- Throws the claw of a tailgate latch open when the pawl lets go.
- Datum: the claw's pivot seen from the front; levels from the mounting plate.
- The spring lies round a 9 mm stud, between a plastic floor at level 1.5 and the back of the 5 mm thick claw at 10.15.
- One leg rests on a wall 8.1 mm left of the pivot.
- The other pushes the claw's lug from the left. With the claw open, the lug's flat edge points straight down, from 7.8 to 9.6 mm off the pivot.
- Until the claw is in, a rail's end holds this leg wound. It lies 1.4 mm right of the pivot and 7.5 to 8.9 mm below it, and reaches up to level 9.8.
- Closing turns the claw 47.5° clockwise.
- Wanted: at least 60 Nmm open, at most 200 Nmm at the end.
- A moving pin passes on the right, so the coil must stay within a radius of 6.6 mm.
- 30,000 a year; greased but open to salt water.

Salt water reaches this spring, so it is stainless 301 wire, wound on a wire former and stress relieved.

The coil has a mean radius of 5.35 mm in 1.2 mm wire. Its outside is at 5.95 mm, clear of the pin, and its inside is 9.5 mm wide with the claw open. Closing narrows that to 9.2 mm, still clear of the stud. About 4.6 turns fill the height up to level 8.5 and leave 1.6 mm to the claw.

That gives some 2.15 Nmm per degree. Wound 32° before the claw goes on, the spring holds 69 Nmm open and 172 Nmm after the full 47.5°. The wire then sees 32 x 172 / (π x 1.2³) = about 1,010 MPa.

It is wound left-handed, so closing tightens the coil. The fixed leg is straight and leans on the wall. The other turns forward and overlaps the claw by 3 mm, so it can't slip off the lug.

The model shows the spring already wound 32°, on the open claw. It must be coiled to its free shape: the moving leg 32° further anticlockwise, and about 4.5 turns at a mean radius of 5.46 mm.

The model, in FreeCAD:

```python
"""Claw spring, drawn wound 32° as it stands on the open claw, not free."""

from math import acos, atan2, degrees, hypot, sqrt

import FreeCAD as App
import Part
from FreeCAD import Vector

FLOOR = 1.5
WALL_TOP = 15.3
LOCK_T = 5
END_FLOAT = 0.3
LOCK_Z = WALL_TOP - LOCK_T - END_FLOAT / 2
LATCHED = 40.5
LUG_R = 9.6
LUG_ANGLE = -130
SPRING_BEND = 2
MOVING = App.Rotation(Vector(0, 0, 1), LUG_ANGLE + LATCHED).multVec(Vector(LUG_R - 1.1, -0.6, 0))
CLAW_SPRING = dict(wire=1.2, r=5.35, z=FLOOR + 0.7, turns=4, hand=-1, fixed=(-7.5, -7), moving=(MOVING.x, MOVING.y), top=LOCK_Z + 3, preload=32)


def winding(wire, r, turns, hand, fixed, moving, **_):
    """A torsion spring's start angle, degrees of coil and pitch."""
    start, end = (degrees(atan2(y, x) + way * acos(r / hypot(x, y))) for (x, y), way in ((fixed, hand), (moving, -hand)))
    return start, 360 * turns + (hand * (end - start)) % 360, wire + 0.05


spring = CLAW_SPRING

start, angle, pitch = winding(**spring)
first = Vector(*spring["fixed"], spring["z"])
coil = Part.makeHelix(pitch, pitch * angle / 360, spring["r"], 0, spring["hand"] < 0)
coil.Placement = App.Placement(Vector(0, 0, first.z), App.Rotation(Vector(0, 0, 1), start))
helix = coil.Edges[0]
coil_start, coil_end = helix.valueAt(helix.FirstParameter), helix.valueAt(helix.LastParameter)

# The moving leg runs out from the coil and bends up at the knee
knee = Vector(*spring["moving"], coil_end.z)
top = Vector(*spring["moving"], spring["top"])
inward = (coil_end - knee).normalize()
up = Vector(0, 0, 1)
bend_start = knee + inward * SPRING_BEND
bend_mid = knee + (inward + up) * (SPRING_BEND * (1 - sqrt(0.5)))
bend_end = knee + up * SPRING_BEND

path = Part.Wire(
    [
        Part.LineSegment(first, coil_start).toShape(),
        helix,
        Part.LineSegment(coil_end, bend_start).toShape(),
        Part.Arc(bend_start, bend_mid, bend_end).toShape(),
        Part.LineSegment(bend_end, top).toShape(),
    ]
)

profile = Part.Wire([Part.Circle(first, coil_start - first, spring["wire"] / 2).toShape()])
result = path.makePipeShell([profile], True, False)
Part.show(result)
```
